At each end of a running robot's knee shaft, a cover has to hold the inner ring of a 20 × 42 × 16 roller bearing on the shaft and keep its grease in. The shaft has an M6 thread in its end and stops 0.2 mm short of the bearing's outer face; the inner ring's face reaches out to 27 mm across, and the outer ring sits in a boss 49 mm across that ends flush with it. The cover turns with the shaft, through 135° against the outer ring, and seals on that ring's face with an O-ring of 38 mm bore and 1.5 mm cord. It lives in road dust, and 80 are made a year.

The cap must press on one ring and only slide on the other. A 26 mm pad in its middle stands 0.3 mm proud and bears on the inner ring alone. Because the shaft ends 0.2 mm short, the screw's pull goes into the ring and not into the shaft.

Outside the pad, a step at 38 mm diameter holds the O-ring from within. The space there is 1.2 mm deep, so the 1.5 mm cord is squeezed by a fifth against the outer ring. At 46 mm across, the cap covers the 42 mm bearing and stays inside the boss.

One countersunk M6 screw in the centre lies flush in the 4.5 mm thickness. The cap is turned from 7075 bar with a 2 mm chamfer round its outer edge, and anodised black.

CAD program (CadQuery, mm):

```python
"""Knee cap."""

import cadquery as cq

CLAMP_GAP = 0.3  # under a clamp that has no shim, and bears on its ring alone
CLEARANCE = 6.6  # M6
HEAD_D = 13.44  # M6 countersunk

KNEE_CAP_D = 46
KNEE_CAP_T = 4.5
KNEE_COLLAR_R = 13
CAP_SEAL = (38, 1.5)
GLAND = (2, 1.2)


def make_knee_cap():
    """It clamps the inner ring, and its O-ring slides on the outer one's face."""
    r, gland = KNEE_CAP_D / 2, CAP_SEAL[0] / 2
    return (
        cq.Workplane("XZ")
        .polyline([
            (0, 0),
            (KNEE_COLLAR_R, 0),
            (KNEE_COLLAR_R, CLAMP_GAP),
            (gland, CLAMP_GAP),
            (gland, GLAND[1]),
            (r, GLAND[1]),
            (r, KNEE_CAP_T - 2),
            (r - 2, KNEE_CAP_T),
            (0, KNEE_CAP_T),
        ])
        .close()
        .revolve(360, (0, 0), (0, 1))
        .faces(">Z")
        .workplane(origin=(0, 0, KNEE_CAP_T))
        .cskHole(CLEARANCE, HEAD_D, 90)
    )


result = make_knee_cap()
```
